This plate is the carriage of a gantry loader. Measure x to the right from its left brackets, y rearward from the beam's centreline.

Below: four brackets, 110 wide, at x 0 and 400, reaching from y ±112 to ±195. Above: two ram risers, 300 long, at x 145 and 225, centred on y -40, with a stop post between them; a drive at (415, 24), 152 long in x, whose 68 mm pinion passes down and shifts 4 mm either way; a second drive's stand at (329, -113); an oiler at (317, 35); switches at (100, -48) and (480, -48); a lubricator at (355, 215); a sensor box at (477, 170); chain supports at (0, 150) and (-29, 240), the latter 110 wide in y. Drivers reach ram screws from below at (225, 140), (185, 225) and (185, 249). Buffers strike both ends at y -11. It carries 90 kg, 0.6 m ahead of the beam. Thirty a year; coolant mist.

Everything on the carriage takes its position from this plate, and every kilogram of it is accelerated. I mill it from 6061-T6, 20 mm thick: about 14.5 kg, where steel would be 42.

The outline follows the neighbours. It ends flush with the left brackets, covers the drive on the right, and runs from 200 mm in front to 300 behind, over bracket ribs and chain support.

The overhanging ram puts 530 N m across bracket faces 224 mm apart, which with half its weight is about 2.8 kN on the front pair. Over their 400 mm spacing a 200 mm strip, less its holes, sees about 25 MPa.

An 82 mm bore passes the pinion with 3 mm to spare at either end of its setting. The front brackets and both risers are dowelled; the rear brackets are set to their rail within 9 mm screw holes. The chain support at (0, 150) reaches back to y 170 and covers the rear left bracket's screw at (0, 167), so I have it fitted on the beam, once that bracket is set and tightened. Its four M5 screws come up from below, beside the bracket's rib, where a key still reaches them. To set the bracket again, the support comes off first. All locating holes are made in one set-up, so they agree with each other. Three 11 mm holes let the drivers through.

CAD program (build123d, mm):

```python
"""Carriage plate.

x here is the brief's x plus 245, so the left brackets stand at 245; y is the same, and the plate's underside lies at z = 0.
"""

import math
from itertools import product as combinations
from build123d import *

UP = (0, 0, 1)
DOWN = (0, 0, -1)
RIGHT = (1, 0, 0)
BACK = (0, 1, 0)
FRONT = (0, -1, 0)
PITCH = {3: 0.5, 4: 0.7, 5: 0.8, 6: 1, 8: 1.25, 10: 1.5, 12: 1.75, 16: 2, 20: 2.5}
TAP_DRILL = {3: 2.5, 4: 3.3, 5: 4.2, 6: 5, 8: 6.8, 10: 8.5, 12: 10.2, 16: 14, 20: 17.5}
CLEARANCE = {3: 3.4, 4: 4.5, 5: 5.5, 6: 6.6, 8: 9, 10: 11, 12: 13.5, 16: 17.5, 20: 24}
COUNTERBORE = {4: 8, 5: 10, 6: 11, 8: 15}
DOWEL_D = 6
DOWEL_PRESS = 5.97
SMALL_BUFFER = (25, 20, 6)
BLOCK_H = 30
TOOTH_PITCH = 20 / 3
RACK = 24
RACK_PITCH_LINE = 22
BIG_TEETH = 30
SMALL_TEETH = 20
PINION_W = 26
PINION_HUB_L = 18
BIG_R, SMALL_R = (teeth * TOOTH_PITCH / math.tau for teeth in (BIG_TEETH, SMALL_TEETH))
X_RAIL_Y = 82
X_RACK_Y = 78
DRIVE_PLATE_T = 12
DRIVE_SLOT_X = (-12, 38)
DRIVE_SLOT_Y = 66
JACK_X = 73
JACK_Y = 22
JACK_SCREW_Y = 14
GEARBOX_SHOULDER = 17
MESH_DEPTH = GEARBOX_SHOULDER + PINION_HUB_L + PINION_W / 2 - DRIVE_PLATE_T
CARRIAGE_X, CARRIAGE_Y, CARRIAGE_Z, CARRIAGE_T, CARRIAGE_CORNER = (190, 745), (-200, 300), 2635, 20, 45
DECK = CARRIAGE_Z + CARRIAGE_T
BRACKET_X = (245, 645)
BRACKET_T = 20
BRACKET_SCREW_X = 38
RIB_SCREW_Y = 55
BRACKET_DOWEL_X = 18
X_DRIVE_X, X_FELT_X = 660, 562
X_DRIVE_Y, X_FELT_Y = (X_RACK_Y - RACK_PITCH_LINE - r for r in (BIG_R, SMALL_R))
X_SWITCH_X = (345, 725)
X_SWITCH_Y = -48
SENSOR_D = 12
LUBRICATOR, LUBRICATOR_SCREW_X, SENSOR_BOX, SENSOR_BOX_SCREW_Y = (600, 215), 38, (722, 170), 18
Y_RANGE = (-200, 250)
Y_RAIL_X = (390, 470)
Y_BLOCK_Y = (-150, 70)
RISER_H = 40
RAM_X, RISER_Y, RAM_Z = sum(Y_RAIL_X) / 2, sum(Y_BLOCK_Y) / 2, DECK + RISER_H + BLOCK_H
RISER_SCREW_Y, RISER_DOWEL_Y, RAIL_ACCESS_Y = 40, 15, 140
Y_RACK_X = 520
Y_DRIVE_Y = -113
Y_DRIVE_X, Y_DRIVE_Z = Y_RACK_X + RACK_PITCH_LINE + BIG_R, RAM_Z - RACK / 2 + MESH_DEPTH
STAND_H = Y_DRIVE_Z - DECK
POST_L = 70
LUG_L = 44
STOP_SCREW_Y = 12
STOP_REACH = POST_L / 2 + SMALL_BUFFER[1] + LUG_L / 2
Y_LUG_Y = (RISER_Y - STOP_REACH - Y_RANGE[1], RISER_Y + STOP_REACH - Y_RANGE[0])
SMALL_CHAIN = (24, 52, 75, 70)
CHAIN_SCREW_X = 10
CHAIN_SCREW_Y = 42
X_CHAIN_Y = 240
Y_CHAIN_X = 245
Y_CHAIN_FIXED = 150
Y_CHAIN_MOVING = 125
Y_SHELF_Z = DECK + 2 * SMALL_CHAIN[2]
X_SHELF_SCREW_X = 216
SHELF_SCREW_PITCH = 30


def both(half, centre=0):
    return centre - half, centre + half


def grid(xs, ys, zs):
    """All points with these coordinates; each is one number or several."""
    return list(combinations(*(v if isinstance(v, (tuple, list)) else (v,) for v in (xs, ys, zs))))


def at(point, way=UP, x=None):
    """A place whose z axis points that way."""
    return Location(Plane(origin=point, z_dir=way, x_dir=x))


def spot(place, point):
    return tuple((place * Pos(*point)).position)


def boss(way, points, d, height, mode=Mode.ADD):
    with Locations(*(at(p, way) for p in points)):
        Cylinder(d / 2, height, align=(Align.CENTER, Align.CENTER, Align.MIN), mode=mode)


def drill(way, points, d, depth):
    """Holes in a face that looks that way."""
    boss(-Vector(way), points, d, depth, Mode.SUBTRACT)


def clear(way, points, m, depth, sink=0):
    drill(way, points, CLEARANCE[m], depth)
    if sink:
        drill(way, points, COUNTERBORE[m], sink)


def tap_through(way, points, m, depth):
    drill(way, points, m, depth)


def tap(way, points, m, depth):
    """Blind threads, drilled three pitches deeper."""
    drill(way, points, TAP_DRILL[m], depth + 3 * PITCH[m])
    drill(way, points, m, depth)


def prism(plane, corners, length, mode=Mode.ADD, radius=0):
    with BuildSketch(plane) as outline:
        Polygon(*corners, align=None)
        if radius:
            fillet(outline.vertices(), radius)
    extrude(outline.sketch, length, dir=plane.z_dir, mode=mode)


def bracket_holes(z):
    return grid(both(BRACKET_SCREW_X), BRACKET_T / 2, z) + [(0, RIB_SCREW_Y, z)]


def bracket_dowels(z):
    return grid(both(BRACKET_DOWEL_X), BRACKET_T / 2, z)


def clamp_holes(z):
    return grid(DRIVE_SLOT_X, both(DRIVE_SLOT_Y), z)


def jack_holes(z):
    return grid(JACK_X, both(JACK_SCREW_Y, JACK_Y), z)


def stop_holes(z):
    return grid(0, both(STOP_SCREW_Y), z)


def chain_holes(z):
    return grid(both(CHAIN_SCREW_X), both(CHAIN_SCREW_Y), z)


def under(places, points, origin=(0, 0, 0)):
    """A pattern at each of these places, measured from origin."""
    return [tuple(Vector(spot(place, p)) - Vector(origin)) for place in places for p in points]


CARRIAGE_ORIGIN = (0, 0, CARRIAGE_Z)
BRACKETS = [Pos(x, side * (X_RAIL_Y + BLOCK_H), CARRIAGE_Z) * Rot(0, 0, 90 - 90 * side) for side in (-1, 1) for x in BRACKET_X]
RISERS = [Pos(x, RISER_Y, DECK) * Rot(0, 0, turn) for x, turn in zip(Y_RAIL_X, (0, 180))]
MASTER_BRACKETS = BRACKETS[:2]  # dowelled; the others are set to the rail within their screw holes
X_DRIVE = at((X_DRIVE_X, X_DRIVE_Y, DECK), UP, FRONT)
Y_DRIVE = at((Y_DRIVE_X, Y_DRIVE_Y, Y_DRIVE_Z), UP, RIGHT)
Y_POST = Pos(RAM_X, RISER_Y, DECK)
Y_CHAIN_ENDS = [at((Y_CHAIN_X, Y_CHAIN_FIXED, DECK), UP, BACK), at((Y_CHAIN_X, Y_CHAIN_MOVING, Y_SHELF_Z), UP, BACK)]

(x0, x1), (y0, y1), origin = CARRIAGE_X, CARRIAGE_Y, CARRIAGE_ORIGIN
with BuildPart() as plate:
    prism(Plane.XY, [(x0, y0), (x1 - CARRIAGE_CORNER, y0), (x1, y0 + CARRIAGE_CORNER), (x1, y1), (x0, y1)], CARRIAGE_T, radius=5)
    clear(UP, under(BRACKETS, bracket_holes(CARRIAGE_T), origin), 8, CARRIAGE_T, sink=9)
    drill(UP, under(MASTER_BRACKETS, bracket_dowels(CARRIAGE_T), origin), DOWEL_PRESS, CARRIAGE_T)
    drill(UP, under([X_DRIVE], [(0, 0, 0)], origin), 82, CARRIAGE_T)  # the pinion passes
    tap_through(UP, under([X_DRIVE], clamp_holes(0), origin), 8, CARRIAGE_T)
    tap(UP, under([X_DRIVE], jack_holes(0), origin), 5, 12)
    tap_through(UP, [(X_FELT_X, X_FELT_Y, CARRIAGE_T)], 10, CARRIAGE_T)
    tap_through(UP, grid(X_SWITCH_X, X_SWITCH_Y, CARRIAGE_T), SENSOR_D, CARRIAGE_T)
    tap_through(UP, under(RISERS, grid(0, both(RISER_SCREW_Y), 0), origin), 8, CARRIAGE_T)
    drill(UP, under(RISERS, grid(0, both(RISER_DOWEL_Y), 0), origin), DOWEL_PRESS, CARRIAGE_T)
    clear(DOWN, under([Y_DRIVE], clamp_holes(-STAND_H - CARRIAGE_T), origin), 8, CARRIAGE_T, sink=9)
    tap_through(UP, under([Y_POST], stop_holes(0), origin), 6, CARRIAGE_T)
    drill(UP, under([Y_POST], [(0, 0, 0)], origin), DOWEL_D, CARRIAGE_T)
    drill(UP, [(Y_RAIL_X[1], RAIL_ACCESS_Y, CARRIAGE_T)], COUNTERBORE[6], CARRIAGE_T)  # a driver reaches the right rail's screws as they pass
    drill(UP, grid(RAM_X, both(STOP_SCREW_Y, Y_LUG_Y[1]), CARRIAGE_T), COUNTERBORE[6], CARRIAGE_T)  # a driver reaches the ram's rear lug
    clear(UP, under(Y_CHAIN_ENDS[:1], chain_holes(0), origin), 5, CARRIAGE_T)  # screwed from below, once the rear left bracket is set
    tap_through(UP, grid(X_SHELF_SCREW_X, both(SHELF_SCREW_PITCH, X_CHAIN_Y), CARRIAGE_T), 6, CARRIAGE_T)
    tap(UP, grid(both(LUBRICATOR_SCREW_X, LUBRICATOR[0]), LUBRICATOR[1], CARRIAGE_T), 5, 12)
    tap(UP, grid(SENSOR_BOX[0], both(SENSOR_BOX_SCREW_Y, SENSOR_BOX[1]), CARRIAGE_T), 5, 12)

result = plate.part
```
